- Ends the upward stroke of a lift guide. It sits on the lower end of a sliding post and runs against the housing in which the post slides.
- The post is 59.7 mm in diameter and solid at its end, with room for threads. With the lift down, its end lies 100 mm below the housing.
- The housing's end face is a ring, 71 mm inside and 83 mm outside. Inside it is a bronze bush, which must not be hit.
- Worst load: the lift pushes on at full pressure, 23.6 kN on each post.
- On its way the collar passes through a notch of 48 mm radius about the post's axis, and needs 5 mm of clearance. The straight edge of a caster's plate reaches into the notch, to 45 mm from the axis.
- With the lift down, the caster's wheels swing beneath the collar. Their tops lie 15 mm below the post's end.
- Inductive switches look at its rim at both ends of the stroke.
- It must come off, so the post can be drawn out. 160 a year.

The collar must reach past the bush onto the housing's ring, yet clear the notch. A 76 mm disc does both: it overlaps the ring by 2.5 mm all round and passes the notch with 10 mm to spare and the caster's plate with 7 mm. The contact area is 577 mm², so 23.6 kN presses with 41 MPa.

A disc with three holes is quickest cut by laser from 10 mm S355. Steel also makes a good target for the switches, and the 10 mm rim is enough for them to see.

Three M8 countersunk screws on a 40 mm circle hold it to the post, with nothing standing out below, so the caster's wheels pass 5 mm under it. Each takes about 7.9 kN. Reckoned as strips between screws and ring, without the metal round the screw heads, the disc bends with 395 N m and sees about 330 MPa. That is close to the yield of 355, but a disc also supports itself round its rim.

It is tumbled to take off the cut edge, then zinc plated.

The model, in CadQuery:

```python
"""Stop collar."""

from math import cos, radians, sin
import cadquery as cq

CLEARANCE = {3: 3.4, 4: 4.5, 5: 5.5, 6: 6.6, 8: 9, 10: 11, 12: 13.5, 16: 17.5, 20: 22}
COUNTERSINK = {3: 6.8, 6: 13.5, 8: 18}  # ISO 10642 heads


def ring(d, count, start=0, x=0, y=0):
    """Points spaced evenly on a bolt circle."""
    return [(x + d / 2 * cos(a), y + d / 2 * sin(a)) for a in (radians(start + k * 360 / count) for k in range(count))]


COLLAR_D = 76
COLLAR_T = 10
COLLAR_HOLES = ring(40, 3)


def make_stop_collar():
    """Drawn with its underside up, as it is countersunk."""
    return (
        cq.Workplane("XY")
        .circle(COLLAR_D / 2)
        .extrude(COLLAR_T)
        .faces(">Z")
        .workplane(origin=(0, 0, COLLAR_T))
        .pushPoints(COLLAR_HOLES)
        .cskHole(CLEARANCE[8], COUNTERSINK[8], 90)
    )


result = make_stop_collar()
```
